- One of two side plates that form a small robot's upper arm, between its lift axis and its head's tilt axis.
- Datum: the lift axis. The tilt axis is 82 mm ahead.
- At the lift axis the plate turns on a steel sleeve of 5.95 mm.
- At the tilt axis a servo horn lies on its outer face: 26 mm disc, 9.5 mm hub that passes through the plate, four 2.7 mm holes on an 18 mm circle at 45°.
- Two cross ties meet its inner face 46 and 55 mm ahead and 10.2 mm below the line between the axes. They have M3 threads in their ends.
- Load: 0.6 N m from the tilt servo at stall.
- The arm lifts its own weight, so grams count.
- 20 a year.

A flat plate does the whole job: 3 mm 5052, laser-cut, then reamed and tapped in a jig. It is 28 mm wide with round ends, 110 mm long in all, which leaves a 1 mm margin round the horn.

The horn's screws go into M2.5 threads in the plate itself. Its 3 mm gives them at least five turns, so there are no nuts inside the arm. The hub's hole is 9.8 mm, a loose fit, as the screws locate the horn. The lift end is reamed to 6 mm for the sleeve.

A 46 x 13 mm window takes out 5 g and leaves two rails of 7.5 mm. At a tie hole the section still has 227 mm³ of modulus: 600 / 227 = 2.6 MPa at stall. The two tie holes are tapped M3, so a set screw can join plate and tie with no head on the outside.

The part in OpenSCAD (millimetres):

```openscad
// Right link.

$fn = 96;

HORN_PCD = 18;
HORN_HUB_D = 9.5;
SLEEVE_D = 6;
LINK_LENGTH = 82;
LINK_WIDTH = 28;
LINK_T = 3;
LINK_SLOT = [19, 65];
LINK_SLOT_WIDTH = 13;
LINK_SLOT_R = 3;
TIES = [[46, -10.2], [55, -10.2]];
TIE_D = 3;
HORN_SCREW_D = 2.5;

module ring_of(count, diameter, start = 0) {
    for (k = [0 : count - 1])
        rotate(start + 360 * k / count)
            translate([diameter / 2, 0])
                children();
}

module link_outline() {
    hull()
        for (x = [0, LINK_LENGTH])
            translate([x, 0])
                circle(d = LINK_WIDTH);
}

module link_slot() {
    translate([LINK_SLOT[0], -LINK_SLOT_WIDTH / 2])
        offset(r = LINK_SLOT_R)
            offset(delta = -LINK_SLOT_R)
                square([LINK_SLOT[1] - LINK_SLOT[0], LINK_SLOT_WIDTH]);
}

module link_holes() {
    // pivot
    circle(d = SLEEVE_D);

    // horn
    translate([LINK_LENGTH, 0]) {
        circle(d = HORN_HUB_D + 0.3);
        ring_of(4, HORN_PCD, 45)
            circle(d = HORN_SCREW_D);
    }

    // ties
    for (at = TIES)
        translate(at)
            circle(d = TIE_D);
}

linear_extrude(LINK_T)
    difference() {
        link_outline();
        link_slot();
        link_holes();
    }
```
